A router's gantry is driven by a pinion on a rack along each side of the bed. This piece hangs under the gantry's steel foot and carries the drive.

Heights are below the foot's flat underside, distances outward from the rack's outer face:
- The pinion's axis is 118 mm down, and its pitch line with the rack 88 mm down.
- The drive sits on a 12 mm mounting plate whose back face is 22 mm out. Four M8 screws hold it, 160 mm apart along the rack and 110 mm in height, centred on the axis.
- The 60 mm pinion reaches inward from that plate. Screw heads on its back cover a 113 mm circle.
- A cover of 2 mm sheet must fasten to both side edges, each with two M5 x 10 screws, 59 and 144 mm down and 14 mm out.
- Peak force along the rack is 2185 N, in either direction.
- Two per machine, 240 a year.

Stiffness at the mesh matters more than strength, so this is one flat plate, 210 x 195 x 16 mm, welded along its top to the foot. S235 is cut by laser.

At 16 mm it fills the space to the mounting plate and still clears the rack by 6 mm. It gives the M8 screws about 11 mm of thread, and it is thick enough for blind M5 threads in its side edges, which take the cover.

A 125 mm window lets the pinion through and clears the screw heads by 6 mm all round. It leaves 42.5 mm strips at the sides. If these alone took the whole force over the window's half height, each would see 1093 x 62.5 / 4817 = 14 MPa.

All threads are cut after welding, so that they stay true to the foot.

The model, in build123d:

```python
"""Drive hanger.

x runs along the rack from the pinion's axis, y up from the plate's lower edge, 195 mm below the foot's underside,
and z outward from the plate's inner face, 6 mm out from the rack.
"""

import functools
import itertools
from collections import namedtuple
from build123d import *

Screws = namedtuple("Screws", "name kind d length seats")
PITCH = {3: 0.5, 4: 0.7, 5: 0.8, 6: 1, 8: 1.25, 10: 1.5, 12: 1.75, 20: 2.5}
BUTTON = "ISO7380"
SEMS = "ISO10644"
BLOCK_H = 40
RACK = 24
PINION_D = 60
SHEET = 2
BED_TOP = 620
SEAT_T = 11
Y_RACK_Z = 592
FOOT_Y = (1090, 1520)
FACING = 1
HANGER_X, HANGER_W, HANGER_Z, HANGER_T, DRIVE_WINDOW = 760, 210, 475, 16, 125
MOTOR_PLATE = (190, 150, 12)
MOTOR_SLOTS = (160, 110)
X_RACK_Y = 1352
HEAD_X = -45
SHELF_Z = 1280
SHELF_T = 16
UP, DOWN, FAR, NEAR, BACK, FRONT = (Vector(v) for v in ((0, 0, 1), (0, 0, -1), (1, 0, 0), (-1, 0, 0), (0, 1, 0), (0, -1, 0)))
SIDES, CUT = (-1, 1), Mode.SUBTRACT


def lay(x, y, z, way=UP, across=None):
    """A place whose z axis points along way."""
    return Location(Plane((x, y, z), x_dir=across or (BACK if abs(way.X) > 0.9 else FAR), z_dir=way))


def spots(xs, ys, zs, way=UP):
    return [lay(*p, way) for p in itertools.product(*(v if isinstance(v, (list, tuple)) else [v] for v in (xs, ys, zs)))]


def either_side(x, ys, zs):
    """Places on both sides of the line, facing outward."""
    return spots(-x, ys, zs, NEAR) + spots(x, ys, zs, FAR)


def pair(span, middle=0):
    return [middle - span / 2, middle + span / 2]


def on(frames, places):
    return [frame * at for frame in frames for at in places]


def middle(span):
    return sum(span) / 2


def length(span):
    return span[1] - span[0]


def piece(make):
    """Builds a piece once and gives it its name."""

    @functools.cache
    @functools.wraps(make)
    def named():
        part = make()
        part.label = make.__name__[5:].replace("_", " ").capitalize()
        return part

    return named


def slab(x, y, z, mode=Mode.ADD):
    """A block over three spans; a plain number is a size about the origin."""
    spans = [sorted(v) if isinstance(v, (list, tuple)) else pair(v) for v in (x, y, z)]
    with Locations(tuple(map(middle, spans))):
        Box(*map(length, spans), mode=mode)


def disc(d, z0, z1, at=(Location(),), mode=Mode.ADD):
    with Locations(*[place * Pos(0, 0, (z0 + z1) / 2) for place in at]):
        Cylinder(d / 2, abs(z1 - z0), mode=mode)


def bore(d, z0, z1, at=(Location(),)):
    disc(d, z0, z1, at, CUT)


def seen(at, places):
    """Places of the machine, as the piece that lies at `at` sees them."""
    return [at.inverse() * place for place in places]


def tapped(at, *sets, past=12):
    """Threads that run through the wall that the screws enter."""
    for screws in sets:
        bore(screws.d, -screws.length - past, 0, seen(at, screws.seats))


def tapped_blind(at, *sets):
    """Threads two pitches deeper than the screws reach, drilled three more."""
    for screws in sets:
        pitch, places = PITCH[screws.d], seen(at, screws.seats)
        thread, core = screws.length + 2 * pitch, round(screws.d - pitch + 0.01, 1)
        bore(screws.d, -thread, 0, places)
        bore(core, -thread - 3 * pitch, 0, places)
        with Locations(*[place * Pos(0, 0, -thread - 3 * pitch) * Rot(180, 0, 0) for place in places]):
            Cone(core / 2, 0, 0.3 * core, align=(Align.CENTER, Align.CENTER, Align.MIN), mode=CUT)


Y_RAIL_Z = BED_TOP + SEAT_T
FOOT_Z = Y_RAIL_Z + BLOCK_H - FACING
HANGER_Y, MESH = FOOT_Y[0] + HANGER_W / 2, RACK / 2 - 2 + PINION_D / 2
HANGERS = spots([-HANGER_X - HANGER_T, HANGER_X], HANGER_Y, HANGER_Z, FAR)
DRIVES = either_side(HANGER_X + HANGER_T + MOTOR_PLATE[2], HANGER_Y, Y_RACK_Z - MESH) + [lay(HEAD_X, X_RACK_Y + MESH, SHELF_Z + SHELF_T + MOTOR_PLATE[2])]
MOTOR_COVERS = [lay(s * HANGER_X, HANGER_Y, HANGER_Z - 2 * SHEET, UP, s * FAR) for s in SIDES]
MOTOR_PLATE_SCREWS = Screws("Motor plate screw", SEMS, 8, 25, on(DRIVES, spots(pair(MOTOR_SLOTS[0]), pair(MOTOR_SLOTS[1]), 0)))
COVER_SCREWS = Screws("Motor cover screw", BUTTON, 5, 10, on(MOTOR_COVERS, [lay(HANGER_T / 2, s * (HANGER_W / 2 + SHEET), z, s * BACK) for s in SIDES for z in (55, 140)]))


@piece
def make_drive_hanger():
    with BuildPart() as part:
        slab(HANGER_W, (0, FOOT_Z - HANGER_Z), (0, HANGER_T))
        bore(DRIVE_WINDOW, -40, 0, seen(HANGERS[1], DRIVES[1:2]))
        tapped(HANGERS[1], MOTOR_PLATE_SCREWS)
        tapped_blind(HANGERS[1], COVER_SCREWS)
    return part.part


result = make_drive_hanger()
```
